A tracked demolition robot of 1,200 kg carries each track on a box frame. This part is the frame's inboard wall, which joins the frame to the chassis. Measure x forward from the machine's centre and z up from the floor.

- Three roller axles at x = -235, 0 and 235, z = 89. Each end bears in a 44 mm wide saddle welded to the wall's inner face, and an M10 bolt through the wall keeps it there.
- Worst load on the rollers: the machine balanced on one roller a side, 3 kN at each axle end.
- Frame roof: z = 209 to 215, butting on the inner face from x = -345 to 412.
- Two chassis cross members butt on the outer face at x = ±200, each 80 wide, z = 120 to 220.
- The track motor's plate laps the outer face from x = -345 to -240.
- Idler guides weld on inside, the foremost at x = 390 to 402.
- The bulkhead behind the track's recoil spring welds on inside at x = 68 to 80, z = 122 to 195. The spring pushes it rearward at z = 167 with up to 16.6 kN, which this wall shares with the rest of the frame.
- The track's inner face runs below at z = 39.
- Mud, grit and water. 120 a year.

Roof, saddles, guides, bulkhead, cross members and motor plate are all welded to this wall, so I cut it from flat 6 mm S355 on the laser, with no bends. Even if this wall took the spring's whole 16.6 kN, its section of 6 x 144 mm would see only 34 MPa: 19 from the thrust itself and 15 from bending, as the spring pushes 19 mm above the section's middle. It runs from x = -345 to 412, which leaves 10 mm beyond the front guide for its weld. The top edge is at z = 220, level with the cross members and 5 mm above the roof, so there is a ledge for a fillet.

The lower edge sits at z = 76. A straight edge there would leave only 7.5 mm of metal under each 11 mm bolt hole. I add a round lobe of 48 mm radius at each axle, reaching down to z = 59. That gives 24.5 mm under the hole and still clears the track by 20 mm.

The holes are plain clearance for M10. The saddles take the 3 kN, so the holes need no reaming and the bolts see no wheel load.

The model, in FreeCAD:

```python
"""Track frame wall, drawn flat: x is forward from the machine's centre, y is the height above the floor, z is the thickness."""

import FreeCAD as App
import Part
from FreeCAD import Vector

WEB = 6
CLEAR = {3: 3.4, 4: 4.5, 5: 5.5, 6: 6.6, 8: 9, 10: 11, 12: 13.5, 16: 17.5}
WHEEL_R = 104
AXLE_Z = 143
FRAME_X = (-345, 412)
FRAME_Z = (76, 215)
ROLLER_XS = (-235, 0, 235)
ROLLER_D = 100
ROLLER_Z = AXLE_Z - WHEEL_R + ROLLER_D / 2
RAIL = 80
RAIL_TOP = 300


def spots(d, *places):
    return [Part.makeCylinder(d / 2, WEB, Vector(x, y, 0)) for x, y in places]


def frame_wall(top):
    x0, x1 = FRAME_X
    points = [(x0, top), (x0, FRAME_Z[0]), (x1 - 25, FRAME_Z[0]), (x1, FRAME_Z[0] + 16), (x1, top), (x0, top)]
    outline = Part.makePolygon([Vector(x, y, 0) for x, y in points])
    wall = Part.Face(outline).extrude(Vector(0, 0, WEB))
    wall = wall.fuse(spots(96, *[(x, ROLLER_Z + 18) for x in ROLLER_XS])).removeSplitter()
    return wall.cut(spots(CLEAR[10], *[(x, ROLLER_Z) for x in ROLLER_XS]))


result = frame_wall(RAIL_TOP - RAIL)
Part.show(result)
```
